- Job: lets the left drive wheel of an indoor robot rise and fall by 6 degrees. 2,000 a year.
- Datum: the pivot axis, with y rearward and z up; x is measured outward from the robot's centre plane.
- Pivot: a steel tube, 22 mm outside, from x 18 to 82, turns with the part.
- Axle block: its 70 x 40 mm face stands at x 78, centred on y 125, z 32. It has M6 threads at y 98 and 152, z 20 and 44, and 5 mm dowels at y 98 and 152, z 32.
- The 16 mm axle ends at x 86, y 125, z 29.5. Leads leave its end, and the wheel is removed downward with them.
- A rubber buffer, 25 mm across, at x 74, y 87, has its face at z 131. It stops the arm 6 degrees up.
- Tyre at x 170: 183 N upward on level ground, about 295 N at the top of the travel, where the wheel's spring (8.75 N/mm) is 13 mm shorter, and 145 N fore and aft.
- That spring presses down on the axle block at x 102, y 125: 140 N on level ground, about 252 N at the top of the travel.
- A beam lies at z 32, ahead of y 22. Under it the pivot's fork reaches down to z 26 and back to y 20.
- The bottom plate's top is at z -14, and screw heads on it reach z -10. Under the pivot it is open from x 67 to 101 and y -23 to 23.
- On the inner side, the wheel driver's case reaches out to x 67 and the battery cage to x 67.5.

Everything this arm joins lies near one plane, so it is a flat profile, laser-cut from 8 mm mild steel. The tube enters a 22.2 mm hole and is welded there.

The thin direction decides the thickness. The fore-and-aft force acts 96 mm outside the plate, a moment of 145 x 96 = 13,900 N mm. The neck that rises behind the beam is about 26 mm deep, which gives 13,900 / (26 x 8² / 6) = 50 N/mm². Twist is greatest at the top of the travel: the tyre's 295 N acts 96 mm outside the plate, and the spring's 252 N presses back 28 mm outside it. That adds at most (295 x 96 - 252 x 28) / (0.27 x 26 x 8²) = 47 N/mm² of shear, still well within mild steel.

The plate stands about 3 mm or more proud round the block's face. Four countersunk screws keep the inner face flush, and two 5.1 mm holes take the dowels that place the block.

A 20 mm notch, open at the bottom, reaches past the axle, so the wheel drops out without its leads being threaded through a hole. The horn on top is 20 mm wide. Its end is cut 6 degrees off level, so it meets the buffer flat at the top of the travel.

The part in CadQuery (millimetres):

```python
"""Left arm, at negative x: the left as seen from the front. Here y 0, z 0 is on the floor under the axle, and the pivot axis is at y -125, z 53."""

import math

import cadquery as cq

DECK_Z = 199
WHEEL_D = 165
AXLE_Z = WHEEL_D / 2
PIVOT_Y, PIVOT_Z, BUMP = -125, 53, 6  # degrees upward
ARM_X, ARM_T, ARM_EYE = 70, 8, 17
SLEEVE_D = 22
SLEEVE_GAP = 0.2
BUFFER_H = 15
BUMP_Y = -38
DOWEL_HOLE = 5.1
BLOCK_L = 70
BLOCK_Z = 65
BLOCK_H = 40
BLOCK_HOLES, BLOCK_ROWS = 54, (8, 32)  # its screws: across, and above its foot
CASTER_H = 85
SINK_D = {3: 6.8, 5: 11.3, 6: 13.5}  # ISO 10642
SIDES = (1, -1)
CLEAR = {3: 3.4, 4: 4.5, 5: 5.5, 6: 6.6, 2.9: 3.4, 4.2: 4.5, 4.8: 5.5}  # clearance holes

BLOCK_SCREWS = [(s * BLOCK_HOLES / 2, BLOCK_Z + z) for s in SIDES for z in BLOCK_ROWS]
BLOCK_DOWELS = [(s * BLOCK_HOLES / 2, BLOCK_Z + BLOCK_H / 2) for s in SIDES]
ARM_RIM = 3
ARM_NOTCH_W = 20
ARM_HORN_W = 20


def make_left_arm():
    """Its horn meets the upper buffer flat, and its notch lets the wheel's leads out downward."""
    c, s = math.cos(math.radians(BUMP)), math.sin(math.radians(BUMP))
    horn = [(BUMP_Y + side * ARM_HORN_W / 2 - PIVOT_Y, DECK_Z - BUFFER_H - PIVOT_Z) for side in SIDES]
    horn = [(PIVOT_Y + y * c + z * s, PIVOT_Z - y * s + z * c) for y, z in horn]
    nose, end, notch = PIVOT_Y - ARM_EYE, BLOCK_L / 2 + ARM_RIM, ARM_NOTCH_W / 2
    low, high = BLOCK_Z - ARM_RIM, BLOCK_Z + BLOCK_H + ARM_RIM
    under = [(nose, PIVOT_Z - ARM_EYE), (PIVOT_Y + 15, PIVOT_Z - ARM_EYE), (PIVOT_Y + 35, PIVOT_Z - 3), (-end, low)]
    seat = [(-notch, low), (-notch, AXLE_Z + notch), (notch, AXLE_Z + notch), (notch, low), (end, low), (end, high), (-notch, high + notch)]
    over = [(horn[1][0] - 12, high + notch), (PIVOT_Y + 40, CASTER_H), (PIVOT_Y + 22, PIVOT_Z + ARM_EYE + 3), (nose, PIVOT_Z + ARM_EYE)]
    return (
        cq.Workplane("YZ", origin=(-ARM_X, 0, 0))
        .polyline(under + seat + horn + over)
        .close()
        .extrude(-ARM_T)
        .edges("|X")
        .fillet(5)
        .pushPoints(BLOCK_SCREWS)
        .cskHole(CLEAR[6], SINK_D[6], 90)
        .pushPoints(BLOCK_DOWELS)
        .hole(DOWEL_HOLE)
        .pushPoints([(PIVOT_Y, PIVOT_Z)])
        .hole(SLEEVE_D + SLEEVE_GAP)
    )


result = make_left_arm()
```
